An arm on an actuator's shaft stops its swing against two blocks. Distances run rearward from the shaft's end.

- Shaft: 8 mm, with a flat 3 mm off the axis from −8 to 0. A clamp bar, 23 x 8.2 x 5 mm, is drawn onto the flat by two M4 screws, 14 mm apart at −6.4. A notch in the bar's front edge, 6 mm wide at its floor, clears the shaft's round ahead of −7.6.
- Housing: starts at −11; free radius 17.7. A web at 3.2 has a 15 mm opening, with a rim from 2.0 out to radius 8.7.
- Blocks: radius 8.95 to 17.45, from −1.5 to 3.2. The arm may span 24°, centred 90° clockwise of the flat, seen from behind.
- Rubber bumper: radius 10.3 to 15.1, 4 mm high, 29.5° long, with a 1.05 mm slot, 3 deep, across its middle.
- The bumper lands first, then metal; 3.8 N·m.
- An 8 mm square socket must turn the shaft; the cover leaves room to 13.8.
- 20,000 a year.

Clamp seat, finger, bumper pockets and square stub all belong on one small steel part. Milling them 20,000 times a year would be slow, so it is metal injection moulded in 42CrMo4, then tapped, hardened and zinc plated.

The seat is a half-open bore of 8.08 mm whose floor stops on the shaft's end. The lever's face stays 0.6 mm below the flat, so the bar bears on the shaft alone and the clamp can't close on the lever first.

The finger spans 24°. A 1.2 mm rib holds the bumper between two cheeks. The inner cheek is set back 3°, so that the outer one takes nearly all of the load, at a radius of about 16.3 mm. There 3.8 N·m makes 233 N; on the inner cheek it would be about 400. Loaded at its tip, the outer cheek sees about 65 MPa.

A 13.8 mm hub passes the web and ends in the 8 mm square, 5.5 mm long.

CAD program (CadQuery, mm):

```python
"""Stopper lever.

z is the shaft's axis and runs rearward; the shaft's end, the brief's zero, lies at z = 53 (SHAFT_REAR).
The shaft's flat looks toward +y and the finger points to +x.
"""

import math

import cadquery as cq

BODY_L = 40
MOULD_DRAFT = 0.6
LEAD_IN = 0.3
M4 = 4
SHAFT_D = 8
SHAFT_REAR = BODY_L + 13
FLAT_Y = 3
LEDGE_Z = BODY_L + 11.5
TRACK_R = 13.2
LEVER_Z, LEVER_T, LEVER_W, LEVER_BACK = BODY_L + 2.5, 8.5, 23, 8
CLAMP_GAP = 0.6  # it stays open, so that the retainer bears on the shaft's flat alone
LEVER_END = LEVER_Z + LEVER_T
LEVER_HUB_D, LEVER_HUB_L, LEVER_SEAT_D, LEVER_CORE_D = 13.8, 7.8, 8.08, 4.5
STUB_FLATS, STUB_L = 8, 5.5
FINGER_W, FINGER_ANGLE, FINGER_L, FINGER_EDGE_R, CHEEK_RELIEF_ANGLE = 8.2, 24, 4.7, 0.3, 3
BUMPER_R, BUMPER_ROOM_W, BUMPER_Z, BUMPER_RIB_T, BUMPER_RIB_H = 12.7, 5.4, LEDGE_Z + 0.2, 1.2, 3
LEVER_SCREW_PITCH, LEVER_SCREW_Z = 14, LEVER_Z + 4.1


def level(z):
    return cq.Workplane("XY", origin=(0, 0, z))


def sector_outline(radius, width, angle, corner, middle, inset):
    """A piece of a ring about the angle middle, with its whole outline moved inward by inset."""
    inner, outer = radius - width / 2 + inset, radius + width / 2 - inset

    def point(r, side):
        a = math.radians(middle + side * angle / 2) - side * math.asin(inset / r)
        return r * math.cos(a), r * math.sin(a)

    sketch = (
        cq.Sketch()
        .segment(point(inner, -1), point(outer, -1))
        .arc(point(outer, -1), point(outer, 0), point(outer, 1))
        .segment(point(outer, 1), point(inner, 1))
        .arc(point(inner, 1), point(inner, 0), point(inner, -1))
        .assemble()
    )
    if corner:
        sketch = sketch.vertices().fillet(corner - inset).reset()
    return sketch


def sector(z, radius, width, angle, height, taper, corner=0.0, middle=0):
    """A drafted piece of a ring that starts at height z."""
    inset = abs(height) * math.tan(math.radians(taper))
    start = sector_outline(radius, width, angle, corner, middle, 0.0)
    end = sector_outline(radius, width, angle, corner, middle, inset)
    return level(z).placeSketch(start, end.moved(cq.Location(cq.Vector(0, 0, height)))).loft(ruled=True)


def lever_moulding():
    """The stopper lever before its screw holes are made."""
    face = FLAT_Y - CLAMP_GAP
    # The finger has a pocket for the bumper in each flank, and outside them the lands that meet the blocks; its inner cheek stands back.
    finger = sector(LEVER_END, TRACK_R, FINGER_W, FINGER_ANGLE, FINGER_L, MOULD_DRAFT, FINGER_EDGE_R)
    finger = finger.cut(sector(BUMPER_Z, BUMPER_R, BUMPER_ROOM_W, 2 * FINGER_ANGLE, FINGER_L, -MOULD_DRAFT))
    for side in (-1, 1):
        relief = sector(
            BUMPER_Z,
            TRACK_R - FINGER_W / 2,
            BUMPER_ROOM_W,
            2 * CHEEK_RELIEF_ANGLE,
            FINGER_L,
            -MOULD_DRAFT,
            middle=side * FINGER_ANGLE / 2,
        )
        finger = finger.cut(relief)
    rib = (
        level(BUMPER_Z)
        .center(BUMPER_R, 0)
        .rect(BUMPER_ROOM_W + 1, BUMPER_RIB_T)
        .extrude(BUMPER_RIB_H, taper=MOULD_DRAFT)
    )
    finger = finger.union(rib)

    lever = (
        level(LEVER_END)
        .center(0, (face - LEVER_BACK) / 2)
        .rect(LEVER_W, face + LEVER_BACK)
        .extrude(-LEVER_T, taper=MOULD_DRAFT)
        .edges("not #Z")
        .fillet(1)
    )
    lever = lever.union(sector(LEVER_END, TRACK_R, FINGER_W, FINGER_ANGLE, -LEVER_T, MOULD_DRAFT, FINGER_EDGE_R))
    lever = lever.union(finger)
    lever = lever.union(level(LEVER_END).circle(LEVER_HUB_D / 2).extrude(LEVER_HUB_L, taper=MOULD_DRAFT))
    # Four flats for an 8 mm square socket
    flats = cq.Sketch().rect(STUB_FLATS, STUB_FLATS).vertices().fillet(1.5).reset()
    lever = lever.union(level(LEVER_END + LEVER_HUB_L).placeSketch(flats).extrude(STUB_L, taper=MOULD_DRAFT))
    # The seat is open toward the retainer, which presses the shaft into its back; its floor stops on the shaft's end.
    seat = (
        cq.Workplane("XZ", origin=(0, (LEVER_SEAT_D - SHAFT_D) / 2, 0))
        .polyline(
            [
                (0, LEVER_Z),
                (LEVER_SEAT_D / 2 + LEAD_IN, LEVER_Z),
                (LEVER_SEAT_D / 2, LEVER_Z + LEAD_IN),
                (LEVER_SEAT_D / 2, SHAFT_REAR),
                (0, SHAFT_REAR),
            ]
        )
        .close()
        .revolve(360, (0, 0, 0), (0, 1, 0))
    )
    core = level(SHAFT_REAR).circle(LEVER_CORE_D / 2).extrude(LEVER_HUB_L, taper=MOULD_DRAFT)
    return lever.cut(seat).cut(core)


moulding = lever_moulding()
screw_holes = (
    cq.Workplane("XZ", origin=(0, 0, LEVER_SCREW_Z))
    .rarray(LEVER_SCREW_PITCH, 1, 2, 1)
    .circle(M4 / 2)
    .extrude(LEVER_W, both=True)
)

result = moulding.cut(screw_holes)
```
